The drive wheels of our warehouse robot need a cover that keeps dirt out of the hub screws and shows people that the wheel is turning.

It sits on the rim's flat outer face, which is the datum. That face is a ring from 100 to 164 mm across, with four M3 threads, 8 mm deep, at radius 70.5 mm and at 30, 120, 210 and 300 degrees. The tyre begins at the ring's outer edge and stands 1 mm proud of it. Nothing may stand more than 8 mm out from the face, or rack legs will catch it. A bought adhesive reflector, 38 x 14 x 1.5 mm, has to be carried on the outside.

Expect scrapes, dust and wet floors. Yearly need: 3,000.

A thin dished cover at 3,000 a year suits an injection mould, and ABS takes scrapes well enough for a part that carries no load.

The cap is 160 mm across, so it stays inside the tyre. It is 7 mm high with a wall of about 2.8 mm. Above an upright edge of 3 mm it slopes to a flat middle, which helps a passing leg to slide off.

Each screw sits in a 7 mm recess with a 2 mm floor, on a boss that rests on the rim. An M3 x 8 screw then has 6 mm in the thread, and its head stays below the surface. There are eleven such recesses at 30 degree steps, and four of them take screws.

The reflector takes the twelfth place. Its pocket is 1.5 mm deep, so it lies flush with the flat middle and stands about 1 mm proud only at its outer end, over the slope. The wall is thickened behind it to keep 2.4 mm there, except in a strip 1 to 2 mm wide near the pocket's outer end, where the thickening stops short. The strip has 2.0 mm in its middle and 1.6 mm at the pocket's corners, which still fills in ABS and carries no load.

The part in CadQuery (millimetres):

```python
"""Wheel cap."""

from math import cos, radians, sin, tan
import cadquery as cq

HALF_WIDTH = 410
WHEEL_X0 = 352
RIM_W = 51
CAP_R, CAP_FLAT_R, CAP_HOLE_R, CAP_HOLE_D = 80, 67, 70.5, 7
CAP_HOLES = range(30, 360, 30)
CAP_SCREWS = (30, 120, 210, 300)
REFLECTOR, REFLECTOR_R = (38, 14, 1.5), 52


def slope(angle):
    return tan(radians(angle))


def polar(radius, angle, centre=(0, 0)):
    return centre[0] + radius * cos(radians(angle)), centre[1] + radius * sin(radians(angle))


def outline(width, height, radius, grow=0):
    """A rectangle with round corners, grown evenly all round."""
    return cq.Sketch().rect(width + 2 * grow, height + 2 * grow).vertices().fillet(radius + grow)


def drafted(width, height, x, radius, z0, z1, angle):
    """A prism that has its size at z0 and narrows toward z1; a negative angle widens it."""
    grow = -abs(z1 - z0) * slope(angle)
    return (
        cq.Workplane("XY")
        .placeSketch(
            outline(width, height, radius).moved(cq.Location(cq.Vector(x, 0, z0))),
            outline(width, height, radius, grow).moved(cq.Location(cq.Vector(x, 0, z1))),
        )
        .loft(ruled=True)
    )


def turned(profile):
    """A solid of revolution about Z from (radius, z) points."""
    return cq.Workplane("XZ").polyline(profile).close().revolve(360, (0, 0, 0), (0, 1, 0))


def cones(angles, r0, r1, z0, z1):
    """Equal cones on the hole circle."""
    cone = cq.Solid.makeCone(r0, r1, z1 - z0, cq.Vector(0, 0, z0))
    return (
        cq.Workplane("XY")
        .pushPoints([polar(CAP_HOLE_R, angle) for angle in angles])
        .eachpoint(lambda loc: cone.moved(loc))
    )


def cap_body(wall):
    """z = 0 is the rim's outer face."""
    height = HALF_WIDTH - WHEEL_X0 - RIM_W
    return turned([
        (0, -wall),
        (CAP_R - wall + wall * slope(3), -wall),
        (CAP_R - wall - 0.15, 3 - wall * 0.8),
        (CAP_FLAT_R - wall * 0.2, height - wall),
        (0, height - wall),
    ])


def make_wheel_cap():
    height = HALF_WIDTH - WHEEL_X0 - RIM_W
    length, width, depth = REFLECTOR
    return (
        cap_body(0)
        .cut(cap_body(2.8))
        .union(cones(CAP_HOLES, 4.9, 5, 0, 4.3))
        .cut(cones(CAP_HOLES, CAP_HOLE_D / 2 - 0.15, CAP_HOLE_D / 2 + 0.1, 2, height + 1))
        .cut(cones(CAP_SCREWS, 1.7, 1.75, -1, 3))
        .union(drafted(length, width + 4, REFLECTOR_R - 2, 6, height - 2, height - depth - 2.4, 10))
        .cut(drafted(length + 0.3, width + 0.3, REFLECTOR_R, 4, height - depth, height + 1, -2))
    )


result = make_wheel_cap()
```
